- Links the measuring wire of a height encoder to a forklift's fork carriage. One per truck, 200 a year.
- Datum: truck centre x = 0, y toward the forks, floor z = 0, forks lowered.
- The encoder is fixed; its wire leaves upward at x = 0, y = 468, z = 374, and must stay vertical over 2,900 mm of travel.
- The wire's end is a threaded M4 stud, 8 long, over a 7 mm ferrule that hangs 12 below.
- Carriage: a steel bar with its back face at y = 590, from z = 425 to 605.
- Fixed cross-members lie behind y = 431 and must be passed freely.
- Pull of the wire: about 20 N. Fitters may knock against the part.

The wire's line is 122 mm behind the carriage bar, so this is a small bracket whose reach matters more than its strength.

I use a flat plate of 8 mm S235, lying level at z = 440. It tapers from 50 wide at the bar, where it is welded, to 24 at the tip. The wide root keeps it square to the bar and resists knocks from the side.

An M4 thread at x = 0, y = 468 holds the stud. The 8 mm thickness takes its full length and leaves none for a nut, so threadlocker must keep it from shaking loose. Screwing it in takes about eleven turns; the fitter first turns the wire's end back by as many, so that no twist stays in the wire. The ferrule hangs to z = 428, well above the encoder.

The tip ends at y = 456, 25 mm clear of the fixed cross-members. One laser cut makes the outline, and the hole is tapped afterwards.

CAD program (build123d, mm):

```python
"""Wire lug. x and y are the truck's; z = 0 is the plate's underside, 440 above the floor."""

import math
from build123d import *

WALL = 8
CHAIN_Y = 468
CARRIAGE_Y = 590


def path(points, closed=False):
    """A wire through corners (x, y) or (x, y, radius)."""
    spots, runs = [Vector(*p[:2]) for p in points], []
    for k, p in enumerate(spots):
        if len(points[k]) < 3 or not points[k][2]:
            runs.append([p])
            continue
        a, b, r = (spots[k - 1] - p).normalized(), (spots[(k + 1) % len(spots)] - p).normalized(), points[k][2]
        half = math.acos(a.dot(b)) / 2
        runs.append([p + a * (r / math.tan(half)), p + (a + b).normalized() * (r / math.sin(half) - r), p + b * (r / math.tan(half))])
    edges = []
    for k, run in enumerate(runs):
        if len(run) == 3:
            edges.append(Edge.make_three_point_arc(*run))
        after = runs[(k + 1) % len(runs)][0]
        if (closed or k < len(runs) - 1) and (after - run[-1]).length > 1e-6:
            edges.append(Edge.make_line(run[-1], after))
    return Wire(edges)


def outline(points):
    """The sketch inside corners (x, y) or (x, y, radius)."""
    turn = sum(a[0] * b[1] - b[0] * a[1] for a, b in zip(points, [*points[1:], points[0]]))
    return Face(path(points if turn > 0 else points[::-1], closed=True))


def holes(d, spots):
    with Locations(*spots):
        Hole(d / 2, 1000)


with BuildPart() as lug:
    extrude(outline([(25, CARRIAGE_Y), (-25, CARRIAGE_Y), (-12, CHAIN_Y - 12, 8), (12, CHAIN_Y - 12, 8)]), WALL)
    holes(4, [(0, CHAIN_Y)])

result = lug.part
```
